Furniture knocks a robot vacuum's folded brush arm with up to 20 N, and the arm's hard ABS flank needs a soft strip that neither marks the furniture nor comes off. The flank is 6.6 mm high from the arm's lower rim. It starts with a radius of 14.2 mm about the pivot and one of 10.6 mm about a point 14.3 mm toward the tip and 7.8 mm toward the flank. Then it bows gently, at 90 mm radius, and ends in a round tip of 16.4 mm radius, centred 54 mm from the pivot. The first touch can come anywhere from the pivot to the tip. Plan for 500,000 a year, wiped clean by the user.

A glued strip would lift at its ends, so the bumper is TPU moulded straight onto the flank, with the finished shell as the mould's insert. TPU bonds to ABS and takes rubbing well.

The strip runs from 4.4 mm past the pivot round the tip to its foremost point, 70.4 mm from the pivot. That is 75 mm along the arm. If it ended 11.5 mm beyond the brush axis, the last 5 mm of the round tip would be bare, and a first touch there would meet hard ABS. The strip is 4.6 mm high from the lower rim and stands 1.3 mm proud, so that it touches before the hard shell does.

Toward the tip its outer curve is shifted 0.8 mm back toward the pivot. The strip thins to about 0.5 mm at the foremost point, which leaves little of an edge for a carpet or a table leg to catch. A shift of 1.2 mm would leave only 0.1 mm of TPU there. The long edges are rounded at 1 mm for the same reason, and the corners of its ends at 1.6 mm. Its inner face is the shell's own surface, draft included.

The part in build123d (millimetres):

```python
"""Bumper.

The pivot's axis is at x = y = 0, the arm's tip points to -x and the flank faces -y.
Heights count from 7.2 mm below the arm's lower rim, which is at z = ARM_SPLIT.
"""

import math
from functools import cache
from build123d import *

def polar(radius, angle, about=(0, 0)):
    return (about[0] + radius * math.cos(math.radians(angle)), about[1] + radius * math.sin(math.radians(angle)))


def bearing(start, end):
    """The direction from one point to another, in degrees."""
    return math.degrees(math.atan2(end[1] - start[1], end[0] - start[0]))


DRAFT = 1.0
MODULE = 0.5
ARM_MODULE = 0.6
ARM_PINION_TEETH, IDLER_TEETH, OUTPUT_TEETH = 24, 20, 36


def centres(teeth, other_teeth, module=MODULE):
    return module * (teeth + other_teeth) / 2


PIVOT = (0, 0)
IDLERS = [(-centres(ARM_PINION_TEETH, IDLER_TEETH, ARM_MODULE) - k * ARM_MODULE * IDLER_TEETH, 0) for k in range(3)]
BRUSH = (IDLERS[-1][0] - centres(IDLER_TEETH, OUTPUT_TEETH, ARM_MODULE), 0)
ARM_SPLIT = 7.2
SHOULDER = 13.8
ARM_TOP = 16.4
SECTOR_TOP = 17.2
CHAMFER_W = 3.5
ARM = [(BRUSH, 16.4), ((-43.5, 73.1), 90), ((-22, -10.3), 5), ((-3, -5), 5), ((-3, 7.5), 5), ((-16, 11.9), 5)]
SECTOR = [(PIVOT, 14.2), ((-19.5, 9.2), 4), ((-11.5, -1), 16), ((-14.3, -7.8), 10.6)]
LOBE, LOBE_TOP = [((-18.6, 16.6), 3.2), ((-18.6, 12), 3.2), ((-9, 10.4), 3.2)], 12
FLANK_STEP = -36
FLANK_EDGE = 1.3
BUMPER_T, BUMPER_TOP, BUMPER_TO, BUMPER_RUN_OUT = 1.3, 11.8, 4.4, 0.8


def polygon(corners):
    with BuildSketch() as sketch:
        Polygon(*corners, align=None)
    return sketch.sketch


def patch(x0, y0, x1, y1):
    return polygon([(x0, y0), (x1, y0), (x1, y1), (x0, y1)])


def belt(circles, inset=0.0):
    """The outline of a belt that runs anticlockwise round circles (centre, radius)."""
    circles = [(centre, radius - inset) for centre, radius in circles]
    pairs = list(zip(circles, circles[1:] + circles[:1]))
    normals = [bearing(a, b) - math.degrees(math.acos((ra - rb) / math.dist(a, b))) for (a, ra), (b, rb) in pairs]
    with BuildSketch() as sketch:
        with BuildLine():
            for k, ((a, ra), (b, rb)) in enumerate(pairs):
                CenterArc(a, ra, normals[k - 1], (normals[k] - normals[k - 1]) % 360)
                Line(polar(ra, normals[k], a), polar(rb, normals[k], b))
        make_face()
    return sketch.sketch


def prism(sketch, bottom, top, mode=Mode.ADD):
    return extrude(sketch.moved(Pos(0, 0, bottom)), amount=top - bottom, dir=(0, 0, 1), mode=mode)


def drafted(sketch, wide, narrow, mode=Mode.ADD, draft=DRAFT):
    """Extrudes a sketch from the height where it is drawn to another, up or down, narrowing by the draft."""
    for face in sketch.faces():
        upward = face if face.normal_at().Z > 0 else -face
        solid = Solid.extrude_taper(upward, (0, 0, abs(narrow - wide)), draft)
        add((solid if narrow > wide else solid.mirror(Plane.XY)).moved(Pos(0, 0, wide)), mode=mode)


def top_edges(part):
    return part.faces().sort_by(Axis.Z)[-1].outer_wire().edges()


CHAMFER_ANGLE = math.degrees(math.atan2(CHAMFER_W, ARM_TOP - SHOULDER))


def drawn_in(z):
    """How far the draft has moved the arm's flank at that height."""
    return (z - ARM_SPLIT) * math.tan(math.radians(DRAFT))


@cache
def arm_body():
    """The outside of the arm shell: a chamfered blade, and the raised sector at its root.
    The inner flank has a smaller chamfer from a step onward, and carries a low lobe."""
    with BuildPart() as sector:
        drafted(belt(SECTOR), ARM_SPLIT, SECTOR_TOP)
        fillet(top_edges(sector), 0.3)
    with BuildPart() as lobe:
        drafted(belt(LOBE), ARM_SPLIT, LOBE_TOP)
        fillet(top_edges(lobe), 0.5)
    with BuildPart() as flank:
        drafted(belt(ARM, drawn_in(SHOULDER)) & patch(FLANK_STEP, 8, -9, 20), SHOULDER, ARM_TOP)
        chamfer(top_edges(flank), FLANK_EDGE)
    with BuildPart() as part:
        drafted(belt(ARM), ARM_SPLIT, SHOULDER)
        drafted(belt(ARM, drawn_in(SHOULDER)), SHOULDER, ARM_TOP, draft=CHAMFER_ANGLE)
        add([sector.part, lobe.part, flank.part])
    return part.part


@cache
def make_bumper():
    """It runs out toward the arm's tip."""
    (x, y), radius = ARM[0]
    with BuildPart() as part:
        for circles in ([((x + BUMPER_RUN_OUT, y), radius), *ARM[1:]], SECTOR):
            with BuildPart():
                prism(belt(circles, -BUMPER_T), ARM_SPLIT, BUMPER_TOP)
                fillet(edges().filter_by(Plane.XY), BUMPER_T - 0.3)
        # Rounded ends: past the pivot, as seen from the flank, and at the foremost point, as seen from the tip
        for plane, end in ((Plane.XZ.offset(-1), BUMPER_TO), (Plane.YZ.offset(-80), y)):
            with BuildSketch(plane):
                with Locations((end - 40, (ARM_SPLIT + BUMPER_TOP) / 2)):
                    RectangleRounded(80, BUMPER_TOP - ARM_SPLIT + 0.4, 1.6)
            extrude(amount=90, mode=Mode.INTERSECT)
        add(arm_body(), mode=Mode.SUBTRACT)
    return part.part


result = make_bumper()
```
